This is the grip of a one-handed pressure roller, whose head is screwed to its front end. Distances run back from that front end face.

- A steel cup is pressed over the front: bore 22.3 mm, 12.9 mm deep, inside corner radius 1.4 mm, outside diameter 23.5 mm. It must seat on its bottom and stay tight in damp vans and in dry, heated rooms.
- A 4.5 × 40 mm screw, which cuts its own thread, enters 37.4 mm on the axis.
- A steel lug, 5 mm wide, its two end corners chamfered 1.5 mm, enters 9.4 mm deep, lying 8.1 to 10.1 mm from the axis. The inside of its bend comes in to 7.75 mm at the end face. It must not turn: 2.5 N·m.
- A lean puts 106 N along the axis and 106 N across it, 29 mm ahead of the face.
- A whole hand, 100 mm, holds it behind the cup. Length: 150 mm at most.
- Wet paste, wiping with water.
- 100,000 a year.

The screw needs something to bite into and the hand wants a light, full grip, so I turn the handle from beech with the grain along the axis, then stain and lacquer it.

The tenon is 22.5 mm, 0.2 mm over the cup's bore. Drying from 8% to 6% moisture takes 0.09 to 0.18 mm off it, so a little grip is left; a damp and dry cycle must prove it. It is 13.4 mm long, which lets the cup seat on its bottom 0.5 mm short of the shoulder. A 2 mm radius on the end leads the cup on and clears its corner.

The pilot hole is 3.3 mm, about 0.7 of the screw, and 38 mm deep, just past the screw's point. A milled keyway, 5 mm wide and 10.5 mm deep, holds the lug by its flanks; its floor, 7.6 mm from the axis, clears the bend.

The grip is 112 mm long. From a 25 mm shoulder it narrows to 23.5 mm, swells to 28 mm in the palm and ends at 21 mm. Gentle arcs suit the lathe.

The model, in FreeCAD:

```python
"""Handle."""

import math

import FreeCAD as App
import Part
from FreeCAD import Vector

NECK_W = 13
LUG_W = 5
LUG_L = 10
LUG_R = 1.6
LUG_Y = NECK_W / 2 + LUG_R  # its inner face
FERRULE_D = 23.5
FERRULE_L = 13.5
FERRULE_T = 0.6
GRIP_L, SHOULDER_D, SHOULDER_R = 112, 25, 0.7
WAIST_D, WAIST_AT = 23.5, 33
SWELL_D, SWELL_AT = 28, 80
BUTT_D, BUTT_R = 21, 1
TENON_CRUSH = 0.2  # turned at 8% moisture and squeezed by the ferrule, the tenon stays tight in dry air
TENON_D = FERRULE_D - 2 * FERRULE_T + TENON_CRUSH
TENON_L = FERRULE_L - FERRULE_T + 0.5  # the ferrule seats on its bottom, just short of the shoulder
TENON_END_R = 2  # leads the ferrule on and clears its bottom radius
PILOT_D, PILOT_L = 3.3, 38
KEYWAY_L, KEYWAY_Y = LUG_L + 0.5, LUG_Y - 0.5  # a push fit on the lug; the floor clears its bend


def arc(centre, start, end):
    """The shorter arc about centre from start to end."""
    middle = (start + end) * 0.5 - centre
    middle.normalize()
    return Part.Arc(start, centre + middle * (start - centre).Length, end).toShape()


def handle_section():
    """Half of the handle as (radius, z), from the tenon's end at z = 0 down to the butt."""
    waist = Vector(WAIST_D / 2, 0, -TENON_L - WAIST_AT)
    swell = Vector(SWELL_D / 2, 0, -TENON_L - SWELL_AT)

    # the hollow from shoulder to waist, and the shoulder's rounding against it
    rise = (SHOULDER_D - WAIST_D) / 2
    hollow_r = (rise**2 + WAIST_AT**2) / (2 * rise)
    hollow = waist + Vector(hollow_r, 0, 0)
    reach = math.sqrt((hollow_r + SHOULDER_R) ** 2 - (WAIST_AT - SHOULDER_R) ** 2)
    shoulder = Vector(hollow.x - reach, 0, -TENON_L - SHOULDER_R)
    shoulder_end = shoulder + (hollow - shoulder) * (SHOULDER_R / (hollow_r + SHOULDER_R))

    # two equal arcs from waist to swell, meeting halfway
    halfway = (waist + swell) * 0.5
    half = halfway - waist
    sweep = Vector(half.Length**2 / (2 * half.x), 0, 0)

    # the bulge from swell to butt, and the butt's rounding inside it
    fall, length = (SWELL_D - BUTT_D) / 2, GRIP_L - SWELL_AT
    bulge_r = (fall**2 + length**2) / (2 * fall)
    bulge = swell - Vector(bulge_r, 0, 0)
    reach = math.sqrt((bulge_r - BUTT_R) ** 2 - (length - BUTT_R) ** 2)
    butt = Vector(bulge.x + reach, 0, -TENON_L - GRIP_L + BUTT_R)
    butt_start = bulge + (butt - bulge) * (bulge_r / (bulge_r - BUTT_R))
    butt_end = Vector(butt.x, 0, -TENON_L - GRIP_L)

    top = Vector(0, 0, 0)
    tenon_end = Vector(TENON_D / 2 - TENON_END_R, 0, 0)
    tenon_side = Vector(TENON_D / 2, 0, -TENON_END_R)
    tenon_root = Vector(TENON_D / 2, 0, -TENON_L)
    shoulder_start = Vector(shoulder.x, 0, -TENON_L)
    bottom = Vector(0, 0, -TENON_L - GRIP_L)

    edges = [
        Part.LineSegment(top, tenon_end).toShape(),
        arc(Vector(tenon_end.x, 0, -TENON_END_R), tenon_end, tenon_side),
        Part.LineSegment(tenon_side, tenon_root).toShape(),
        Part.LineSegment(tenon_root, shoulder_start).toShape(),
        arc(shoulder, shoulder_start, shoulder_end),
        arc(hollow, shoulder_end, waist),
        arc(waist + sweep, waist, halfway),
        arc(swell - sweep, halfway, swell),
        arc(bulge, swell, butt_start),
        arc(butt, butt_start, butt_end),
        Part.LineSegment(butt_end, bottom).toShape(),
        Part.LineSegment(bottom, top).toShape(),
    ]
    return Part.Face(Part.Wire(edges))


keyway_r = LUG_W / 2
keyway_left = Vector(-keyway_r, KEYWAY_Y, keyway_r - KEYWAY_L)
keyway_right = Vector(keyway_r, KEYWAY_Y, keyway_r - KEYWAY_L)
keyway_end = Part.Arc(keyway_left, Vector(0, KEYWAY_Y, -KEYWAY_L), keyway_right).toShape()
keyway_sides = Part.makePolygon([
    keyway_right,
    Vector(keyway_r, KEYWAY_Y, KEYWAY_L),
    Vector(-keyway_r, KEYWAY_Y, KEYWAY_L),
    keyway_left,
])
keyway = Part.Face(Part.Wire([keyway_end] + keyway_sides.Edges)).extrude(Vector(0, TENON_D / 2, 0))

pilot = Part.makeCylinder(PILOT_D / 2, PILOT_L, Vector(0, 0, -PILOT_L))

handle = handle_section().revolve(Vector(0, 0, 0), Vector(0, 0, 1), 360)
handle = handle.cut(pilot).cut(keyway)

result = handle
Part.show(result)
```
